Backbone of a motor-driven prosthetic hand.

Datum: wrist axis at the wrist joint; x to the thumb, y to the back, z to the fingers (mm).
- Wrist plate: top at z = 5; M3 screws from below at (±17.5, 7.2) and (±8.4, 16.4). Its lug, 11 wide, y = 15.5 to 21.2, top at z = 11, locates this part sideways.
- Knuckle block: M2.5 screws along z at y = 6, onto seats at x/z = 17.8/79, −2.2/77.5, −23/72.
- Two 12 mm motors with gears pass between those seats from z = 26, backs at y = 8. Two more stand outside the outer seats; their housings reach in to x = 21.1 at z = 38 and to x = −21.4 at z = 31.
- Thumb mount: 12 wide at x = 15, z = 6 to 24, back face at y = 4; M2.5 threads at x/z = 18.3/21.2, 11.7/21.2, 13.7/8.6, 2 mm dowel at 15/21.6.
- Palm shell: posts end at y = 1; 2.2 mm screws from the back at x/z = 17.5/67.5, −1.5/66.5, −17.5/19.
- Control board: face at y = 12, M2 screws at x/z = 18.1/58.3, −21.3/58.3, −18.2/29.7, 18.5/37.5.
- Cables to the board: eight leads rise from the wrist plate's 12 mm bore and pass to the back at x = 0, z = 12; those of the two motors between the seats leave the motors' backs near z = 75.
- Load: 100 N toward the back at z = 84.
- Light; 300 a year.

A 100 N load 79 mm above the foot bends this part with 7.9 N m, while two motors want the space in its middle. So it becomes a plate with ribs between the motors, milled from 7075-T6 for strength at low mass.

The plate spans y = 1 to 10.5. Pockets cut from the front leave ribs at least 3 mm wide and a 2 mm floor, 0.5 mm behind the nearest motor. Windows lighten the floor between z = 33 and 48. There the moment is 5.1 N m, and three ribs of 3 × 9.5 mm have 135 mm³ of section modulus: 38 MPa. Above z = 54 the ribs stand free and end in 5.6 mm lugs for the knuckle block. The three lug seats are held to 0.015 mm, so that all bear together.

At the foot, two heels stand either side of the wrist plate's lug with 0.1 mm of play and take the rear screws. A 3 mm step seats the thumb mount, and four bosses hold the board off the plate.

The part in build123d (millimetres):

```python
"""Chassis. A plate behind the motors, with a rib between each pair of them. Its heels stand on either side of the wrist plate's lug"""

import math
from typing import NamedTuple
from build123d import *

Y = Vector(0, 1, 0)
Z = Vector(0, 0, 1)
SIDES = (1, -1)
STANDING = (Align.CENTER, Align.CENTER, Align.MIN)
CUT = Mode.SUBTRACT
PITCH = {1.6: 0.35, 2: 0.4, 2.5: 0.45, 3: 0.5, 4: 0.7, 5: 0.8, 6: 0.5, 8: 0.75, 10: 0.75}


class Bore(NamedTuple):
    """A hole from its mouth inward; fit is "drill", "flat", "ream" or "tap"."""
    at: tuple
    along: Vector
    d: float
    depth: float
    fit: str = "drill"
    through: bool = True
    sink: float = 0


PIN_D = 2
SWING_AT = (15, -25.5)
MOUNT_Z = (6, 24)
MOUNT_BACK = 29.5
MOUNT_SCREWS = [(3.3, 21.2), (-3.3, 21.2), (-1.3, 8.6)]
MOUNT_DOWEL = (0, 21.6)
CHASSIS_Y, CHASSIS_EDGE, PLATE_T, RIB_W, LUG_WIDTH = (1, 10.5), -21.5, 2, 3, 5.6
RIBS = [(17.8, 79, 1), (-2.2, 77.5, 3.5), (-23, 72, 6.5)]  # x and z of the top, fan
LUG_SCREW_Y = 6
FOOT_SCREWS = [(s * x, y) for x, y in ((17.5, 7.2), (8.4, 16.4)) for s in SIDES]
HEEL_X, HEEL_BACK, HEEL_TOP = (5.6, 11.2), 19.4, 15.5
PALM_POSTS = [(17.5, 67.5), (-1.5, 66.5), (-17.5, 19)]
BOARD_Y = 12
BOARD_SCREWS = [(18.1, 58.3), (-21.3, 58.3), (-18.2, 29.7), (18.5, 37.5)]
PLATE_Z = (1, 2, 5)


def outline(*corners):
    """A face through corners (u, v) or (u, v, radius)."""
    points, ends = [Vector(c[:2]) for c in corners], []
    for k, p in enumerate(points):
        a, b = (points[k - 1] - p).normalized(), (points[(k + 1) % len(points)] - p).normalized()
        r, half = sum(corners[k][2:]), math.radians(a.get_angle(b)) / 2
        reach = r / math.tan(half)
        ends.append((p + a * reach, p + (a + b).normalized() * (r / math.sin(half) - r), p + b * reach) if r else (p,))
    return chained(ends)


def chained(ends):
    edges = [Edge.make_three_point_arc(*e) for e in ends if len(e) == 3]
    edges += [Edge.make_line(a[-1], b[0]) for a, b in zip(ends, ends[1:] + ends[:1]) if (a[-1] - b[0]).length > 1e-6]
    face = Face(Wire(edges))
    return face if face.normal_at().Z > 0 else -face


def along_y(face, y0, y1, mode=Mode.ADD):
    extrude(Plane.XZ.offset(-y0) * face, y1 - y0, dir=Y, mode=mode)


def block(xs, ys, zs, mode=Mode.ADD):
    with Locations((min(xs), min(ys), min(zs))):
        Box(*(abs(b - a) for a, b in (xs, ys, zs)), align=Align.MIN, mode=mode)


def post(at, along, d, length, mode=Mode.ADD):
    with Locations(Plane(at, z_dir=along)):
        Cylinder(d / 2, length, align=STANDING, mode=mode)


def holes(*bores):
    for b in bores:
        start = Vector(b.at) - b.along
        post(start, b.along, b.d, b.depth + 1, CUT)
        if b.fit == "tap" and not b.through:
            post(b.at, b.along, b.d - PITCH[b.d], b.depth + 3 * PITCH[b.d], CUT)
        if b.sink:
            post(start, b.along, b.sink, 1, CUT)
            with Locations(Plane(b.at, z_dir=b.along)):
                Cone(b.sink / 2, b.d / 2, (b.sink - b.d) / 2, align=STANDING, mode=CUT)


MOUNT_SEAT = SWING_AT[1] + MOUNT_BACK
CHASSIS_HOLES = [
    *(Bore((x, LUG_SCREW_Y, z), -Z, 2.5, 5.7, "tap", False) for x, z, _ in RIBS),
    *(Bore((x, y, PLATE_Z[2]), Z, 3, 6.8, "tap", False) for x, y in FOOT_SCREWS),
    *(Bore((x, BOARD_Y, z), -Y, 2, 4.7, "tap", False) for x, z in BOARD_SCREWS),
    *(Bore((x, CHASSIS_Y[0], z), Y, 2.4, CHASSIS_Y[1] - CHASSIS_Y[0]) for x, z in PALM_POSTS),
    *(Bore((SWING_AT[0] + x, MOUNT_SEAT, z), Y, 2.7, CHASSIS_Y[1] - MOUNT_SEAT) for x, z in MOUNT_SCREWS),
    Bore((SWING_AT[0] + MOUNT_DOWEL[0], MOUNT_SEAT, MOUNT_DOWEL[1]), Y, PIN_D, 4.2, "ream", False),
]


def on_rib(rib, z, aside, radius=0):
    x, top, fan = rib
    return x + (top - z) * math.tan(math.radians(fan)) + aside, z, radius


front, back = CHASSIS_Y
floor, lug, web, r = PLATE_Z[2], LUG_WIDTH / 2, RIB_W / 2, 2.2
comb = [c for rib in RIBS for c in (on_rib(rib, 54, lug, r), on_rib(rib, rib[1], lug), on_rib(rib, rib[1], -lug), on_rib(rib, 54, -lug, r))]
arch = [(CHASSIS_EDGE, floor), (-HEEL_X[0], floor), (-HEEL_X[0], 22, 5), (HEEL_X[0], 22, 5), (HEEL_X[0], floor), (21, floor)]
with BuildPart() as part:
    along_y(outline(*arch, *comb[1:-1], on_rib(RIBS[2], 26, -lug, 3.2), (CHASSIS_EDGE, 16, r)), front, back)
    for a, b, low in zip(RIBS, RIBS[1:], (27.5, 25.5)):
        along_y(outline(on_rib(b, low, web, r), on_rib(a, low, -web, r), on_rib(a, 62, -web, r), on_rib(b, 62, web, r)), front, back - PLATE_T, CUT)
        along_y(outline(on_rib(b, 33, 3.5, 3.2), on_rib(a, 33, -3.5, 3.2), on_rib(a, 48, -3.5, 3.2), on_rib(b, 48, 3.5, 3.2)), front, back, CUT)
    along_y(outline((1, 0), (24, 0), (24, MOUNT_Z[1] + 0.5), (1, MOUNT_Z[1] + 0.5, r)), front, MOUNT_SEAT, CUT)
    for x, z in BOARD_SCREWS:
        post((x, back, z), Y, 4.4, BOARD_Y - back)
    for s in SIDES:
        block([s * x for x in HEEL_X], (back, HEEL_BACK), (floor, HEEL_TOP))
    holes(*CHASSIS_HOLES)

result = part.part
```
